- Seals and supports the lead where it leaves a servo's aluminium case.
- Origin: on the lead's axis, in the case's end face.
- Lead: flat ribbon of three wires side by side, each 1.3 mm across. It gets bent and tugged in use.
- Opening: a notch 5.6 mm wide, its top 1.35 mm above the axis. A cover fitted last closes it 1.35 mm below the axis, with a lip that begins 1.3 mm in from the end face. The case's O-ring, 0.5 mm thick, runs just outside the lip in a space 0.4 mm high, and what fills the notch must press on it.
- Inside, the wall is round, R8.6 about a point 10 mm in from the end face; it is 1.4 mm thick at the notch. The wires are soldered to a board 6 mm in.
- Outside, up to 6 mm may stand out, and the cover's face lies 1.75 mm below the axis.
- Dust, splashes, some grease and oil.
- Number: 1,500 a year, one in each servo.

The opening closes only when the cover goes on, so the cover can do the sealing. The neck is made larger than its hole: 6.1 mm wide for 5.6, and 3.1 mm high for 2.7. Closing the case squeezes it against all four sides and round the wires. Below, it bears on the cover's lip and the O-ring.

The passage has three lobes of 1.1 mm for wires of 1.3 mm, joined by a 0.5 mm waist, so it also grips between the wires.

A tug passes from the wires to the rubber by friction alone, and from the rubber to the case by a flange inside the wall, 7.6 mm wide and 0.8 mm thick, curved to R8.6 so that it lies flat against it. A tug that overcomes the friction reaches the solder joints; the pull at which greasy wires slip is still to be measured. Outside, a nose 8 mm wide and 3.1 mm high stands out 5.3 mm and keeps the lead from bending sharply at the metal edge.

Nitrile rubber stands the grease. The part is pressed in a two-plate mould, with a loose core that forms the passage and pulls out along the lead.

The model, in CadQuery:

```python
"""Cable grommet. The origin lies on the lead's axis, in the case's end face."""

import cadquery as cq

LENGTH = 40
BOTTOM_Z = 3
END_X = 10  # from the case's middle to the centre of the room's round end
SEAL_DEPTH = 0.4
ROOM_R = 8.6
WIRE_D = 1.3
WIRE_Z = 4.75
NOSE_L, NOSE_W, NOSE_Z, NOSE_R = 5.3, 8, 3, 0.5
NECK_W, NECK_TOP_Z, FLANGE_W, FLANGE_T = 5.6, 6.1, 7.6, 0.8
SQUEEZE_W, SQUEEZE_H, WIRE_GRIP, WIRE_WAIST = 0.5, 0.4, 1.1, 0.5  # the neck is larger than its notch, the passage smaller than the lead


def level(z, x=0):
    return cq.Workplane("XY", origin=(x, 0, z))


def lead_passage():
    """Three lobes that close round the ribbon's wires."""
    lobes = (
        cq.Workplane("YZ")
        .pushPoints([(-WIRE_D, 0), (0, 0), (WIRE_D, 0)])
        .circle(WIRE_GRIP / 2)
        .extrude(NOSE_L, both=True)
    )
    waist = cq.Workplane("YZ").rect(2 * WIRE_D, WIRE_WAIST).extrude(NOSE_L, both=True)
    return lobes.union(waist)


low = BOTTOM_Z + SEAL_DEPTH - WIRE_Z
top, room_x = NECK_TOP_Z - WIRE_Z, LENGTH / 2 - END_X
nose_h = NECK_TOP_Z - NOSE_Z
nose = (
    cq.Workplane("YZ")
    .center(0, top - nose_h / 2)
    .rect(NOSE_W, nose_h)
    .extrude(-NOSE_L)
    .edges("|X")
    .fillet(NOSE_R)
)

# the bottom cover squeezes the neck into its notch; the flange lies against the room's wall
neck_h = top - low + SQUEEZE_H
flange = (
    level(low, room_x)
    .circle(ROOM_R)
    .extrude(neck_h)
    .intersect(level(low).box(room_x, FLANGE_W, neck_h, centered=(False, True, False)))
)
neck = (
    level(low)
    .box(room_x, NECK_W + SQUEEZE_W, neck_h, centered=(False, True, False))
    .union(flange)
    .cut(level(low, room_x).circle(ROOM_R - FLANGE_T).extrude(neck_h))
)

result = nose.union(neck).cut(lead_passage())
```
